This is the minus terminal for one AA cell in a toy's two-cell bay, 100,000 a year. Current is 0.6 A running and about 2 A when the motor stalls.

Measure from the corner where the bay's end wall, outer side wall and roof meet. The cell's axis is 7.3 mm from the side wall and 7.8 mm below the roof. With a 50.3 mm cell centred in the bay, 1.85 mm is left between its flat end and the end wall. I want at least 0.5 N on it there.

The terminal slides up from the open underside, 16 mm below the roof. Its place is 14.1 mm wide from the side wall. Rails along both edges, 1.3 mm wide at the side wall and 1.4 mm at the other edge, leave 0.45 mm to the end wall and reach 7.7 mm down from the roof. The roof is 1.5 mm thick, with a slot 3 × 1 mm that starts 0.2 mm from the side wall. A 1 mm lead is soldered on above it. The walls are ABS.

At 100,000 a year a strip part from a progressive die is the cheapest terminal, and one piece can be plate, spring and solder tag. It is 0.2 mm spring steel, nickel-plated against corrosion and for soldering.

The plate is 13.6 × 15.6 mm and slides behind the rails. A barb on its outer edge stands out 0.8 mm. The plate leaves 0.5 mm to the side wall, so the barb bites about 0.3 mm into the ABS and keeps the contact from dropping out with the cells.

A leaf 6 mm wide and 9.3 mm long is cut free on three sides and bent up 14.5°. Its stiffness is 3 × 200,000 × 0.004/9.3³ ≈ 3 N/mm. The 50.3 mm cell presses it back about 0.7 mm, which gives some 2 N. The program draws the leaf partly pressed, at 11.5°. The die must bend it to 14.5°: left at 11.5°, it would be pressed back only about 0.18 mm and give 0.18 × 3 ≈ 0.5 N, with nothing to spare.

The tag is 2.4 mm wide and 4.6 mm high. It passes the roof slot and stands nearly 3 mm above it, so the iron stays away from the bay.

CAD program (CadQuery, mm):

```python
"""Minus contact, its leaf drawn partly pressed.

The origin is the middle of the plate's lower edge, on its back: 7.3 mm from the bay's side wall and 15.8 mm below the roof.
Y points up to the roof, Z from the end wall to the cell, and -X to the side wall.
"""

from math import cos, radians, sin
import cadquery as cq

PAN_FLOOR = 13.5
BAY = (22, 76, 14.6, 29.5)  # two IEC R6 (AA) cells: front x, back x, half width, roof
CONTACT_T, CONTACT_W, LEAF_SIZE, LEAF_ROOT, LEAF_ANGLE, LEAF_R, TAG_SIZE = 0.2, 13.6, (6, 9.3), 1.4, 11.5, 1, (2.4, 4.6)
CONTACT_BARB = 0.8

CONTACT_H = BAY[3] - PAN_FLOOR - 0.4
LEAF_SLOT = 0.6


def contact_outline():
    """The blank, from its lower edge: a plate behind the cell, and a solder tag on the -X side."""
    half, (wide, high) = CONTACT_W / 2, TAG_SIZE
    barb = [(-half, 9.5), (-half - CONTACT_BARB, 9.5), (-half - CONTACT_BARB, 9.9), (-half, 11.5)]  # bites into the bay's wall
    top = [(-half, CONTACT_H + high), (-half + wide, CONTACT_H + high), (-half + wide, CONTACT_H), (half, CONTACT_H)]
    return [(half, 0), (-half, 0), *barb, *top]


def leaf_window():
    """The opening that the leaf is bent out of, with the cut round three sides of it."""
    half, tip = LEAF_SIZE[0] / 2, LEAF_ROOT + LEAF_SIZE[1]
    right = [(half, LEAF_ROOT), (half, LEAF_ROOT - 0.3), (half + LEAF_SLOT, LEAF_ROOT - 0.3), (half + LEAF_SLOT, tip + LEAF_SLOT)]
    return right + [(-u, v) for u, v in right[::-1]]


bend = radians(LEAF_ANGLE) * (LEAF_R + 0.5 * CONTACT_T)
length = LEAF_SIZE[1] - bend


def leaf_point(radius, angle, along=0):
    """A point of the leaf's side view: on the bend at this radius and angle, then straight on along the leaf."""
    a = radians(angle)
    return (
        LEAF_ROOT + radius * sin(a) + along * cos(a),
        LEAF_R + CONTACT_T - radius * cos(a) + along * sin(a),
    )


plate = (
    cq.Workplane("XY")
    .polyline(contact_outline()).close()
    .polyline(leaf_window()).close()
    .extrude(CONTACT_T)
)

outer, inner = LEAF_R + CONTACT_T, LEAF_R
leaf = (
    cq.Workplane("YZ")
    .moveTo(*leaf_point(outer, 0))
    .threePointArc(leaf_point(outer, LEAF_ANGLE / 2), leaf_point(outer, LEAF_ANGLE))
    .lineTo(*leaf_point(outer, LEAF_ANGLE, length))
    .lineTo(*leaf_point(inner, LEAF_ANGLE, length))
    .lineTo(*leaf_point(inner, LEAF_ANGLE))
    .threePointArc(leaf_point(inner, LEAF_ANGLE / 2), leaf_point(inner, 0))
    .close()
    .extrude(LEAF_SIZE[0] / 2, both=True)
)

result = plate.union(leaf)
```
